A remote-controlled machine skate of 240 kg is hoisted by four steel links that hang on its side walls. This part holds a link to the wall and lets it swing from hanging to upright.
- The link's upper bar is 16 mm round and runs level, with its axis 10 mm from the wall's face. Two of these parts hold it, 70 mm apart.
- The bar begins to curve within the part's width, so it needs at least 1 mm of play all round.
- The wall is 20 mm structural steel that can be welded.
- An axle's lock plate lies below. Stay within 25 mm beneath the bar's axis.
- If a sling catches, one part may have to hold the whole skate: 2.4 kN upwards.
- Used indoors; 2,400 a year.

The part has to surround a 16 mm bar and end at a flat wall, so a U of round bar does the job with no drilled hole and no sharp edge against the link. I bend it red-hot from 14 mm S235, which welds well, and let it cool in still air.

The centreline radius is 16.5 mm. That leaves a 19 mm opening, with 1.5 mm of play round the link's bar. The U reaches 16.5 + 7 = 23.5 mm below the bar's axis, inside the 25 mm allowed. Two straight legs of 10 mm put the centre of the bend on the bar's axis. In so tight a bend the outside of the U stretches by 7 / 16.5 = 42%, while S235 breaks at about 26% in a tensile test. Bent cold, it could crack, or turn brittle beside the welds.

If one leg took the whole 2.4 kN at 10 mm from the wall, it would see 24 N·m over 269 mm³, or 89 MPa. S235 yields at 235 MPa. Both ends are welded to the wall, so the real stress is lower.

CAD program (CadQuery, mm):

```python
"""Link eye, drawn about the axis of the link's bar, which is z here. y points up, and the wall's face is at x = -10."""

import cadquery as cq

SIDE_X, SIDE_T = 361, 20
SIDE_FACE = SIDE_X + SIDE_T
LINK_X = SIDE_FACE + 10
EYE_BAR = 14
EYE_R = 16.5

path = (
    cq.Workplane("XY")
    .moveTo(SIDE_FACE - LINK_X, -EYE_R)
    .lineTo(0, -EYE_R)
    .threePointArc((EYE_R, 0), (0, EYE_R))
    .lineTo(SIDE_FACE - LINK_X, EYE_R)
)

eye = (
    cq.Workplane("YZ", origin=(SIDE_FACE - LINK_X, -EYE_R, 0))
    .circle(EYE_BAR / 2)
    .sweep(path)
)

result = eye
```
